This part fixes an XT60 battery socket on a drone's hub plate, where a pack is plugged in by hand before every flight. The socket lies on the plate, 8 mm wide, 16 mm high and 26 mm long, its long edges rounded to 2 mm. A groove 6 mm long and 0.6 mm deep runs up each side, centred 15 mm from the rear end, where the leads leave sideways 11.5 mm behind the groove's centre. The 1.5 mm plate has two 3.2 mm holes, 9 mm apart and centred on the groove, 10 mm to one side of the socket's centre line. Allow for 50 N of push and pull along the socket. Make 80 a year.

The socket has no screw holes, so the 50 N must go through its side grooves. I put a saddle over it: a channel 8.4 mm wide and 16.2 mm high, with a 5.6 mm long rib standing 0.6 mm into it on each side. With 0.2 mm of play each rib overlaps the socket by 0.4 mm. Counting only the 12 mm between the rounded edges, one shoulder on each side carries 50 / (2 × 0.4 × 12) = 5.2 MPa, which ASA bears.

The saddle is 15 mm long, so both the plug's end and the side leads stay free. One side is thickened to 9.3 mm and holds two 2.3 mm pilots, 10 mm deep, for tapping screws from below the plate. The other walls and the roof are 2 mm.

Printed roof-down, the channel and pilots open upward and need no support.

The model, in OpenSCAD:

```openscad
// Socket holder. A saddle over the pack socket, with a rib in each grip groove.

$fn = 96;

TAPPING_PILOT = 2.3;
XT60 = [8, 16];
GRIP_L = 6;
GRIP_DEPTH = 0.6;
HOLDER_L = 15;
HOLDER_WALL = 2;
HOLDER_SCREWS = 9;
HOLDER_SCREW_Y = 10;
PRINT_PLAY = 0.2;
BOSS_D = 7;
CORNER_R = 1;
SCREW_DEPTH = 10;
eps = 0.01;

half = XT60[0] / 2 + PRINT_PLAY;
top = XT60[1] + PRINT_PLAY;

module body() {
    front = -half - HOLDER_WALL;
    back = HOLDER_SCREW_Y + BOSS_D / 2;
    linear_extrude(top + HOLDER_WALL)
        offset(r = CORNER_R) offset(delta = -CORNER_R)
            translate([-HOLDER_L / 2, front])
                square([HOLDER_L, back - front]);
}

module channel() {
    translate([-HOLDER_L, -half, -eps])
        cube([2 * HOLDER_L, 2 * half, top + eps]);
}

module rib() {
    rib_l = GRIP_L - 2 * PRINT_PLAY;
    translate([-rib_l / 2, -GRIP_DEPTH, 0])
        cube([rib_l, 2 * GRIP_DEPTH, top + eps]);
}

difference() {
    union() {
        difference() {
            body();
            channel();
        }
        for (side = [-1, 1])
            translate([0, side * half, 0])
                rib();
    }
    for (side = [-1, 1])
        translate([side * HOLDER_SCREWS / 2, HOLDER_SCREW_Y, -eps])
            cylinder(d = TAPPING_PILOT, h = SCREW_DEPTH + eps);
}
```
